All positions are from the midpoint between a robot's two shoulder axes.

- Job: carry two rubber buffers, one for each arm at the bottom of its swing.
- Buffer seats: centres 31.9 mm to each side and 81.7 mm down, facing outward and 9 degrees upward.
- Buffers: 50 mm across, each with an M10 x 16 stud.
- Support: two 12 mm shoulder pins, 17 mm to each side and 68 mm down, across a 60 mm slot between fixed plates.
- Room: the housing ends 110 mm down.
- Load: 110 J on one buffer in 7.5 mm, about 29 kN at the peak; the other may be idle.
- Service: comes out downward with its buffers when the pins are drawn.
- Quantity: 150 a year.

One block for both buffers lets two pins do the work of four. The two 9 degree seats make it a trapezoid, about 56 mm wide at the top and 72 mm at the bottom. It is milled from 6061 in one outline.

The hard case is a hit on one side only. The buffer's line passes 18.5 mm from the middle of the pins, so the block also tries to turn. Push and couple together put about 23 kN on the worse pin, or 103 MPa in double shear, which a hardened shoulder screw carries.

Each seat is 52 mm long less a 1 mm chamfer at each end, which leaves a 50 mm flat, just enough for the 50 mm buffer. The block's lower end stops at 107.3 mm, inside the housing. The pins lie above the M10 threads with almost 5 mm of metal between. The threads come in from opposite sides and end well short of each other. At 59.96 mm long, the block fills the slot but still slides.

CAD program (OpenSCAD, mm):

```openscad
// Lower stop block.

$fn = 96;

SHOULDER_X = 100;
SLOT_Y = 30;  // each fixed plate from the middle of the slot
LOWERED = 80;
OVERTRAVEL = 1;  // from the ends of the range to the buffers
LEAD_IN = 0.5;
PITCH = 1.5;
BOTH = [-1, 1];

ARM_HUB_R = 50;
BUFFER_L = 30;
BUFFER_STUD = 10;
BUFFER_STUD_L = 16;
LOWER_BUFFER_AT = 70;
STOP_L = 2 * SLOT_Y - 0.04;
LOWER_STOP_W = 52;
LOWER_STOP_PINS = [for (s = BOTH) [s * 17, -68]];
STOP_PIN_D = 12;
STOP_PIN_PLAY = 0.1;

THREAD_DEPTH = BUFFER_STUD_L + 2.5;
// Diameter and depth of the drill that goes before a tap.
PILOT_D = BUFFER_STUD - PITCH;
PILOT_DEPTH = THREAD_DEPTH + ceil(2 * PITCH);

eps = 0.01;

// Where a buffer stands that meets the arm's edge once the arm has been lowered; y points away from the arm.
angle = -LOWERED - OVERTRAVEL;
away = ARM_HUB_R + BUFFER_L;
foot = [LOWER_BUFFER_AT * cos(angle) + away * sin(angle),
        LOWER_BUFFER_AT * sin(angle) - away * cos(angle)];

function seat_at(side) = [side * (SHOULDER_X + foot.x), foot.y];
function seat_turn(side) = side * (angle + 180);
function spot_on(side, x) =
    seat_at(side) + x * [cos(seat_turn(side)), sin(seat_turn(side))];

function along_edge(from, to, d) = from + d * (to - from) / norm(to - from);

module chamfered_polygon(points, c) {
    n = len(points);
    polygon([
        for (i = [0 : n - 1], step = [n - 1, 1])
            along_edge(points[i], points[(i + step) % n], c)
    ]);
}

// Reamed through hole with a lead-in at the top.
module pin_hole() {
    d = STOP_PIN_D + STOP_PIN_PLAY;
    cylinder(h = STOP_L + 2 * eps, d = d, center = true);
    translate([0, 0, STOP_L / 2 - LEAD_IN])
        cylinder(h = LEAD_IN + eps, r1 = d / 2, r2 = d / 2 + LEAD_IN + eps);
}

// Tapped hole from the seat into the block.
module thread_hole() {
    rotate([-90, 0, 0])
        translate([0, 0, -eps]) {
            cylinder(h = THREAD_DEPTH + eps, d = BUFFER_STUD);
            cylinder(h = PILOT_DEPTH + eps, d = PILOT_D);
        }
}

corners = [for (side = BOTH, s = BOTH) spot_on(side, s * LOWER_STOP_W / 2)];

difference() {
    linear_extrude(height = STOP_L, center = true)
        chamfered_polygon(corners, 2 * LEAD_IN);

    for (pin = LOWER_STOP_PINS)
        translate(pin)
            pin_hole();

    for (side = BOTH)
        translate(seat_at(side))
            rotate(seat_turn(side))
                thread_hole();
}
```
